Our robot's lattice mast splits at a level joint so that longer sections can be added. M12 bolts pull the halves together through hollow cross rungs, and something must carry the clamping force past those rungs.

Take the joint plane as zero. In each half the rung is a 40 mm square tube with 3 mm walls, its centre 37 mm from the joint. Two bolts pass through each rung, 25 mm either side of its middle. A 24 mm washer bears on the rung's far face. The rungs are drilled to suit whatever you choose, and it is welded in. Count on 35 kN in each bolt.

The mast is worked in rain and spray, and the joint is opened and closed many times. Each machine takes eight, so 200 a year.

Clamped directly, the rung's 3 mm walls would cave in and the bolt would lose its tension. So each bolt gets a steel column through the rung, from the washer to the joint.

The far face of the rung lies 37 + 20 = 57 mm from the joint, and that is the length. Two columns meet end to end at the joint, and the bolt clamps solid steel all the way.

Tube of 20 mm outside diameter and 3 mm wall leaves a 14 mm bore, easy for an M12 bolt even when the halves are slightly out of line. Its section is 160 mm², so 35 kN presses it with 219 MPa, which S355 stands. The 24 mm washer covers its end completely.

It is sawn from stock tube with square ends and has no other feature. The weld to the rung holds it in place when the mast is apart.

The part in FreeCAD (millimetres):

```python
"""Mast sleeve. Stands through a joint rung up to the joint, so that the bolt clamps solid steel."""

import FreeCAD as App
import Part
from FreeCAD import Vector

MAST_JOINT = 1362
RUNG = 40
RUNG_Z = (630, 960, 1325)
MAST_SLEEVE = (20, 3)


def make_ring(inside, outside, width):
    ring = Part.makeCylinder(outside / 2, width)
    return ring.cut(Part.makeCylinder(inside / 2, width))


d, wall = MAST_SLEEVE

result = make_ring(d - 2 * wall, d, MAST_JOINT - RUNG_Z[2] + RUNG / 2)
Part.show(result)
```
